In a 48 V servo motor, each side of each stator tooth needs insulation between the iron and the coil wound tightly on it. From the tooth's centreline the flank lies at 2.65 mm and runs 5.2 mm from shoe to yoke, with R0.2 inner corners; the coil spreads out to 5.75 mm along the shoe and 7.5 mm along the yoke, whose flat ends at 7.7 mm; the shoe's iron ends at 4.5 mm, and the next tooth's half of the slot begins 5.8 mm out at the shoe. The iron is 25.2 mm long with plastic caps 5.3 mm wide on its ends, the winding peaks near 151 °C, every bit of thickness is taken from the copper, and 360,000 pieces are needed yearly.

A moulded wall would be several times thicker than 48 V needs, so this is a folded film: a class F laminate on polyester, 0.2 mm thick, die-cut as a strip and folded hot into a channel.

The base covers the flank. One leg is 4.9 mm and follows the yoke to 7.55 mm from the centreline, just past the coil. The other is 3.1 mm and ends at 5.75 mm, level with the coil at the shoe and short of the next tooth's half. That leg reaches beyond the iron shoe, so it also keeps the first turns out of the slot opening.

The outside of each fold has a 0.4 mm radius and the inside 0.2 mm. The strip is 26.2 mm long, so 0.5 mm stands out at each end beside the cap, and wire never crosses a bare iron edge.

The part in build123d (millimetres):

```python
"""Slot liner. X counts from the motor's axis out along the tooth, Y from the tooth's centreline; the iron starts at Z = 0."""

import functools
from build123d import *

SHEET, SHEETS = 0.35, 72
STACK = SHEETS * SHEET
TOOTH_W = 5.3
YOKE_AT = 21.2
SHOE_AT = 16
LINER_T, LINER_YOKE_LEG, LINER_SHOE_LEG, LINER_OVER = 0.2, 4.9, 3.1, 0.5


@functools.cache
def make_slot_liner():
    flank = TOOTH_W / 2
    with BuildPart() as liner:
        with BuildSketch(Plane.XY.offset(-LINER_OVER)) as section:
            Polygon((SHOE_AT, flank), (YOKE_AT, flank), (YOKE_AT, flank + LINER_YOKE_LEG), (YOKE_AT - LINER_T, flank + LINER_YOKE_LEG), (YOKE_AT - LINER_T, flank + LINER_T),
                    (SHOE_AT + LINER_T, flank + LINER_T), (SHOE_AT + LINER_T, flank + LINER_SHOE_LEG), (SHOE_AT, flank + LINER_SHOE_LEG), align=None)
            fillet(section.vertices().group_by(Axis.Y)[1], LINER_T)
            fillet(section.vertices().group_by(Axis.Y)[0], 2 * LINER_T)
        extrude(amount=STACK + 2 * LINER_OVER)
    return liner.part


result = make_slot_liner()
```
